Test specimens of up to 2,000 kg are bolted to this part, the 2,000 mm square working face of a six-axis shaker. It moves with 5 g, so it should be light. Fixtures use M12 screws on a 100 mm grid, the first row 50 mm from the edges, and are changed often. From the table's centre, the welded aluminium core below has ribs out to 800 mm and brackets to 991 mm, with 140 M8 threads in their upper edges, placed by the core's hole list. Six legs, each with up to 79 kN, are drawn up by long M16 screws with 90 kN apiece. Along the directions 60, 180 and 300 degrees, and beside them on both sides, they stand at 420/80, 490/50, 690/55, 525/105, 700/185 and 420/225 mm. Round each screw an aluminium pillar, 45 mm across with a 19 mm bore and as high as the core's 250 mm, stands under the plate and takes the screw's pull. No head may stand proud. Six a year; damp air, -20 to +80 °C.

A steel plate of this size and thickness would weigh over 900 kg; in 6061 it is about 320 kg, and the acceleration calls for that. Threads cut in aluminium wear out when fixtures are changed often, so each of the 400 grid points has an M16 x 1.5 thread for a steel insert with M12 inside.

The M16 heads set the thickness. With a 3 mm washer they need 19 mm, so I sink them 20 mm, and 30 mm of plate leaves 10 mm beneath. There a 30 mm washer spreads 90 kN over 466 mm², or 193 MPa, which the alloy bears.

I buy the plate milled flat and plasma-cut its outline. It is too large for one setting on the router, so counterbores and the 3 mm edge chamfer are cut a half at a time. Then the holes are drilled and tapped, and those for the 140 M8 screws countersunk. The corners have a radius of 15 mm.

CAD program (CadQuery, mm):

```python
"""Top plate."""

import math
import cadquery as cq


def sin(angle):
    return math.sin(math.radians(angle))


def cos(angle):
    return math.cos(math.radians(angle))


def polar(r, angle):
    return (r * cos(angle), r * sin(angle))


def turned(x, y, angle):
    return (x * cos(angle) - y * sin(angle), x * sin(angle) + y * cos(angle))


PEDESTAL_ANGLES = (0, 120, 240)
QUARTERS = (0, 90, 180, 270)
MOUNT_SCREWS = [(420, 80), (490, 50), (690, 55), (525, 105), (700, 185), (420, 225)]  # along and beside a spoke
MOUNT_SINK = (32, 20)
TABLE_W = 2000
TOP_T = 30
GRID = 100
INSERT_THREAD = 16
TOP_CHAMFER = 3
TOP_CORNER = 15
CORE_HALF, SIDE_HALF, RIB_T, HUB_AF, RING_APOTHEMS = 800, 750, 20, 100, (355, 572)  # the core's half widths, ribs, hub and rings
CORNER_T = 12
CORNER_AT = (CORE_HALF + SIDE_HALF) * cos(45)
FRONT_GUSSETS, SIDE_GUSSETS = (-488, -141, 122, 488), (-520, -268, 0, 268, 520)
CLEARANCE = {8: 9, 16: 17.5}

SPOKES = range(0, 360, 60)
SHORT_SPOKE, LONG_SPOKE = (50, 220, 400, 580), (60, 190, 410, 580, 760)
INNER_RIB, OUTER_RIB = (-70, 70), (-215, 0, 215)
CORE_WALL = range(-600, 601, 200)
SIDE_GUSSET, CORNER_GUSSET = (100, 176), (60, 150, 276)

TOP_SCREWS = (
    [polar(32, angle + 30) for angle in SPOKES]
    + [polar(HUB_AF / 2 + x, angle) for angle in SPOKES for x in (LONG_SPOKE if angle % 180 else SHORT_SPOKE)]
    + [turned(x, a, angle) for a, screws in zip(RING_APOTHEMS, (INNER_RIB, OUTER_RIB)) for angle in SPOKES for x in screws]
    + [turned(x, RIB_T / 2 - CORE_HALF, a) for a in QUARTERS for x in CORE_WALL]
    + [(x, side * (CORE_HALF + reach)) for side in (-1, 1) for x in FRONT_GUSSETS for reach in SIDE_GUSSET]
    + [(side * (CORE_HALF + reach), y) for side in (-1, 1) for y in SIDE_GUSSETS for reach in SIDE_GUSSET]
    + [polar(CORNER_AT + CORNER_T + reach, a + 45) for a in QUARTERS for reach in CORNER_GUSSET]
)
TABLE_MOUNT_SCREWS = [turned(x, -side * y, a + side * 60) for a in PEDESTAL_ANGLES for side in (-1, 1) for x, y in MOUNT_SCREWS]

result = (
    cq.Workplane("XY")
    .box(TABLE_W, TABLE_W, TOP_T, centered=(True, True, False))
    .edges("|Z")
    .fillet(TOP_CORNER)
    .faces(">Z")
    .edges()
    .chamfer(TOP_CHAMFER)
    .faces(">Z")
    .workplane(origin=(0, 0, TOP_T))
    .rarray(GRID, GRID, TABLE_W // GRID, TABLE_W // GRID)
    .hole(INSERT_THREAD)
    .pushPoints(TOP_SCREWS)
    .cskHole(CLEARANCE[8], 17.92, 90)
    .pushPoints(TABLE_MOUNT_SCREWS)
    .cboreHole(CLEARANCE[16], *MOUNT_SINK)
)
```
